This lid closes the filter bay of a pool robot, 20,000 a year. Datum: hinge axis, x forward, z up, y from the middle; mm.

- Opening: 292.8 wide; the next panel starts at x 147.7, and the tub's rear edge lies under the lid at z -5.2.
- The next panel's skirt closes the front of the latch's pocket down to z 95.9, but for a 15.4 wide window at each hook, open below z 102.4.
- The outside continues a Bézier profile with poles (-4.7, -14.6), (-3.7, 35.4), (51.3, 132.4), (148.3, 137.9), (296.3, 142.9).
- Two fixed 3 mm hinge pins reach in to y ±142.6.
- Shell ledges at x 124.3 lie 7 below the outside. Stops at (35.3, 29.4), from y ±141 outward, must hold it open at 100°.
- It carries a 115 wide latch on a 3 mm pin at (135.3, 115.4), reaching 18.5 behind the pin. Two 14 wide hooks at y ±26 sweep 20 below the pin. An 11 N spring stands 6 ahead of the pin and 16 below.
- The pump lifts the basket, whose flat top is at z 49.4; allow 1 mm.
- The pump draws on every gap: 0.5 at most beside the lid, none through the latch.
- Sun, chlorinated water.

Sun and chlorine point to ASA. One moulding can hold skin, latch pocket and hinge, with two slides for the cheeks and their pin holes. The latch pin's holes also lie across the draw, but too far inside for these slides; they are drilled after moulding, from each side under the rim.

The skin is 2.5 mm, but only 1.8 mm along the deepest lines of its hollow, some 70 mm either side of the middle, where the cut that forms the rim trims it. Its rim is 7 mm deep, so it rests on the shell's ledges, and the side gaps are 0.45 mm. The lower edge is rounded about the hinge axis, which keeps the gap to the tub small as the lid turns.

The latch sits in a pocket with a closed floor. Its hooks swing in two closed troughs 20.6 mm below the pin, at least 0.5 mm clear of their sweep, so no water is drawn through the floor. The front is another matter: where the hooks pass into the next panel, about 50 mm² stays open at each, against a need of none through the latch. The lid can't close this itself, as a wall beyond the window would catch on the skirt when the lid lifts. So the panel's designer is asked for a closed cup glued behind each window, 15.4 mm wide inside, with the inside of its front wall at x 152.5 and of its roof at z 105.6. The window also runs out through the skirt's foot, 2.5 mm thick, so the cup's floor reaches back through it to the skirt's face at the lid; otherwise about 40 mm² stays open under each hook. This floor lies at z 97.1, level with the front end of the lid's troughs, and the cup stays at least 0.6 mm clear of the hook's sweep, which dips to z 97.9 in the window. With both cups only the lid's front seam is left there, under 0.5 mm. The panel doesn't have them yet, so the need is still missed; they must be there before the lid is made. The cups' floors also bar the panel's way down past the hooks, so it is fitted with the lid open. A rib under the floor bears the spring, and a small stud centres it.

At each side a cheek carries the hinge hole and ends in a finger that meets the shell's stop at 100°. Two ribs at y ±108 end 0.5 mm above the basket and hold it down.

The part in build123d (millimetres):

```python
"""Lid. The origin is the robot's: the hinge axis, the brief's datum, lies at x -176.3, z 100.6."""

import math
from functools import cache
from build123d import *

SIDES = (1, -1)  # left (+Y), right (-Y); +X is the front
WALL = 2.5
DRAFT = 1  # degrees
FAR = 300  # beyond every piece


def polar(r, angle, centre=(0, 0)):
    return centre[0] + r * math.cos(math.radians(angle)), centre[1] + r * math.sin(math.radians(angle))


DECK = [(-181, 86), (-180, 136), (-125, 233), (-28, 238.5), (120, 243.5)]  # poles of the side profile
OPENING_Y = 146.4
SEAM_X = -29
SEAM = 0.45
HINGE_AT, KNUCKLE_R, LID_EDGE_Z, LID_RIM, PIN_D = (-176.3, 100.6), 4.95, 95.7, 7, 3
LID_OPEN = 100
LID_STOP_AT = (-141, 130)
CHEEK_R = 42
CHEEK_END = -132
CHEEK_Y = OPENING_Y - 0.35
POCKET_X = -73
POCKET_Z = 200
POCKET_Y = (58.5, 43)
HOOK_W = 14
LATCH_AT = (-41, 216)
LATCH_SPRING_X = -35
LATCH_HOOK_Y = 26
BASKET_Z = 20
BASKET_H = 128
BASKET_WALL = 2


def spun(*points):
    """An outline (r, z) revolved about Z."""
    with BuildPart() as body:
        with BuildSketch(Plane.XZ):
            Polygon(*points, align=None)
        revolve(axis=Axis.Z)
    return body.part


def across(face, y0=-FAR, y1=FAR):
    """A side outline (x, z), or a sketch, extruded along Y."""
    with BuildPart() as body:
        with BuildSketch(Plane.XZ.offset(-y0)):
            Polygon(*face, align=None) if isinstance(face, list) else add(face)
        extrude(amount=y1 - y0, dir=(0, 1, 0))
    return body.part


def along(points, x0=-FAR, x1=FAR):
    """An end outline (y, z) extruded along X."""
    with BuildPart() as body:
        with BuildSketch(Plane.YZ.offset(x0)):
            Polygon(*points, align=None)
        extrude(amount=x1 - x0, dir=(1, 0, 0))
    return body.part


def block(x0, x1, y0, y1, z0, z1):
    return Solid.make_box(abs(x1 - x0), abs(y1 - y0), abs(z1 - z0), Plane((min(x0, x1), min(y0, y1), min(z0, z1))))


def post(x, y, z0, z1, d, draft=0.6):
    """A round boss or hole, d across at z0, narrowing toward z1."""
    end = d / 2 - abs(z1 - z0) * math.tan(math.radians(draft))
    return Pos(x, y) * spun((0, z0), (d / 2, z0), (end, z1), (0, z1))


def tray(x0, x1, y0, y1, z0, z1, r=0, draft=DRAFT):
    """A rectangle with round corners at z0, narrowing toward z1."""
    with BuildPart() as body:
        with BuildSketch(Plane(((x0 + x1) / 2, (y0 + y1) / 2, z0), (1, 0, 0), (0, 0, math.copysign(1, z1 - z0)))):
            RectangleRounded(abs(x1 - x0), abs(y1 - y0), r) if r else Rectangle(abs(x1 - x0), abs(y1 - y0))
        extrude(amount=abs(z1 - z0), taper=draft)
    return body.part


def tapered(*levels):
    """Straight walls between polygons, each given as (z, corners)."""
    return Solid.make_loft([Wire.make_polygon([(x, y, z) for x, y in corners]) for z, corners in levels], ruled=True)


def mirrored(half):
    """A half outline that starts on the middle line, completed."""
    return [(-a, b) for a, b in reversed(half) if a] + half


def shifted(points, by):
    """An open line moved to its right by a wall's thickness."""
    ways = [(Vector(*b) - Vector(*a)).normalized() for a, b in zip(points, points[1:])]
    normals = [Vector(w.Y, -w.X) for w in (ways[0], *ways, ways[-1])]
    return [tuple(Vector(*p) + (m + n) * (by / (1 + m.dot(n))))[:2] for p, m, n in zip(points, normals, normals[1:])]


def blended(points, blends):
    """A closed section whose corners are blended over the given lengths."""
    points, edges = [Vector(p) for p in points], []
    ends = [[p + (q - p).normalized() * b for q in (points[i - 1], points[(i + 1) % len(points)])] for i, (p, b) in enumerate(zip(points, blends))]
    for i, (p, b) in enumerate(zip(points, blends)):
        if b:
            edges.append(Edge.make_bezier(ends[i][0], p, ends[i][1]))
        edges.append(Edge.make_line(ends[i][1], ends[(i + 1) % len(points)][0]))
    return Wire(edges)


def outward(side, x, y, z, turn=0):
    """The place of a piece whose Z points out of that side, its X turned from the front toward the top."""
    way = polar(1, turn)
    return Location(Plane((x, side * y, z), (way[0], 0, way[1]), (0, side, 0)))


def deck_at(t, off=0):
    """A point of the side profile and its outward normal."""
    poles = [Vector(x, 0, z) for x, z in DECK]
    while len(poles) > 2:
        poles = [a + (b - a) * t for a, b in zip(poles, poles[1:])]
    way = (poles[1] - poles[0]).normalized()
    normal = Vector(-way.Z, 0, way.X)
    return poles[0] + (poles[1] - poles[0]) * t - normal * off, normal


def deck_height(x, off=0):
    low, high = 0, 1
    for _ in range(30):
        mid = (low + high) / 2
        low, high = (mid, high) if deck_at(mid, off)[0].X < x else (low, mid)
    return deck_at(low, off)[0].Z


def deck_outline(off):
    line = [(p.X, p.Z) for p, _ in (deck_at(k / 16, off) for k in range(17))]
    with BuildSketch() as outline:
        with BuildLine():
            Spline(*line)
            Polyline(line[-1], (200, line[-1][1]), (200, line[0][1]), line[0])
        make_face()
    return outline.sketch


def lid_pocket(off):
    front, rear = (y + off for y in POCKET_Y)
    outline = lambda z, g: (z, [(POCKET_X - off - g, -rear - g), (-47, -front - g), (0, -front - g), (0, front + g), (-47, front + g),
                                (POCKET_X - off - g, rear + g)])
    return tapered(outline(POCKET_Z - off, -0.6), outline(240, 0.8))


def hook_troughs(off):
    """Closed ways in the pocket's floor, in which the latch's hooks swing. They stay open in front until the next panel has its cups."""
    line = shifted([(LATCH_AT[0] + 0.6, POCKET_Z + 1), (LATCH_AT[0] + 0.8, 195.4), (-33.2, 195.4), (SEAM_X + 1, 198.3), (0, 198.3)], off)
    half = HOOK_W / 2 + 0.6 + off
    return [across([*line, (0, POCKET_Z + 1)]) & tray(-60, 1, s * LATCH_HOOK_Y - half, s * LATCH_HOOK_Y + half, POCKET_Z + 1, 190) for s in SIDES]


@cache
def lid_form(off):
    sections = []
    for k in range(19):
        t = 0.01 + 0.04 * k
        point, normal = deck_at(t)
        run = min(max((0.69 - t) / 0.52, 0), 1)  # from the seam to where the valley fades
        depth, crest = 5.3 * math.cos(math.pi / 2 * run**2) ** 2, 83 + 16 * (0.69 - t) / 0.52
        half = [(52, -0.72 * depth), (crest - 13 + 6 * run**2, -depth), (crest, 0), (OPENING_Y - SEAM, 0), (OPENING_Y + 0.1, -20)]
        line = shifted(mirrored(half), off)
        line[0], line[-1] = (line[0][0], line[0][1] - off), (line[-1][0], line[-1][1] - off)
        sections.append(blended([point + normal * h + Vector(0, y, 0) for y, h in line], (0, 0, 2.5, 1.5, 5, 5, 1.5, 2.5, 0, 0)))
    with BuildPart() as form:
        add(Solid.make_loft(sections))
    return form.part


def outside_cheek(s, y):
    """From the drafted inner face of the lid's cheek out to y."""
    return along([(s * a, z) for a, z in ((CHEEK_Y - 3.6, 180), (y, 180), (y, 45), (CHEEK_Y - 2.25, 45))])


def lid_cheek(s):
    """A sector about the hinge under a thickened rim, with the finger that meets the shell's stop when the lid is open."""
    when_open = lambda r, angle: polar(r, angle - LID_OPEN, HINGE_AT)
    root, tip = (when_open(r, math.degrees(math.asin((LID_STOP_AT[1] - HINGE_AT[1]) / r))) for r in (CHEEK_R, CHEEK_R + 8))
    top = polar(CHEEK_R, 90, HINGE_AT)
    with BuildSketch() as outline:
        with BuildLine():
            Polyline(root, tip, when_open(CHEEK_R + 4, 23), (HINGE_AT[0] + 1, LID_EDGE_Z), (-190, LID_EDGE_Z), top)
            RadiusArc(top, root, CHEEK_R)
        make_face()
    gusset = [(-190, 125), (-160, 125), (LID_STOP_AT[0] - 2.5, LID_STOP_AT[1] + 16), (CHEEK_END, deck_height(CHEEK_END, LID_RIM + 0.5)),
              (CHEEK_END, 200), (-190, 200)]
    rim = across(gusset)
    return ((across(outline.sketch) + rim) & outside_cheek(s, CHEEK_Y)) - (block(-FAR, 0, -FAR, FAR, 90, FAR) - across(deck_outline(WALL / 2)))


def behind_knuckle():
    """The lid's lower edge is round about the hinge, so that its gap stays small."""
    with BuildSketch() as corner:
        with Locations(HINGE_AT):
            Rectangle(10, 10, align=(Align.MAX, Align.MAX))
            Circle(KNUCKLE_R, mode=Mode.SUBTRACT)
    return across(corner.sketch)


with BuildPart() as ribs:  # they hold the basket down against the pump's pull
    for y in (-108, 108):
        add(tray(-140, -112, y - 1.05, y + 1.05, 200, BASKET_Z + BASKET_H + BASKET_WALL + 0.5, draft=0.55))
    add(across(deck_outline(WALL / 2)), mode=Mode.INTERSECT)
with BuildPart() as pocket:
    add(lid_pocket(WALL))
    add(across(deck_outline(4.6)), mode=Mode.INTERSECT)
with BuildPart() as lid:
    add(lid_form(0))
    add(lid_form(WALL), mode=Mode.SUBTRACT)
    add(across(deck_outline(LID_RIM)), mode=Mode.SUBTRACT)
    add([pocket.part, *hook_troughs(2.2)])
    add(tray(LATCH_SPRING_X - 1, LATCH_SPRING_X + 1, -POCKET_Y[0], POCKET_Y[0], POCKET_Z - 1, POCKET_Z - 16))  # bears the spring
    add([lid_pocket(0), *hook_troughs(0)], mode=Mode.SUBTRACT)
    add(block(-FAR, SEAM_X - 0.05, -FAR, FAR, LID_EDGE_Z, FAR), mode=Mode.INTERSECT)
    add([ribs.part, *[lid_cheek(s) for s in SIDES]])
    add(behind_knuckle(), mode=Mode.SUBTRACT)
    add(post(LATCH_SPRING_X, 0, POCKET_Z - 1, POCKET_Z + 4, 3.8, 2))  # spring seat
    with Locations(outward(1, HINGE_AT[0], 0, HINGE_AT[1])):
        with Locations((0, 0, OPENING_Y), (0, 0, -OPENING_Y)):
            Cylinder(PIN_D / 2 + 0.12, 8, mode=Mode.SUBTRACT)
    with Locations(outward(1, LATCH_AT[0], 0, LATCH_AT[1])):
        Cylinder(PIN_D / 2 - 0.03, 2 * POCKET_Y[0] + 10, mode=Mode.SUBTRACT)

result = lid.part
```
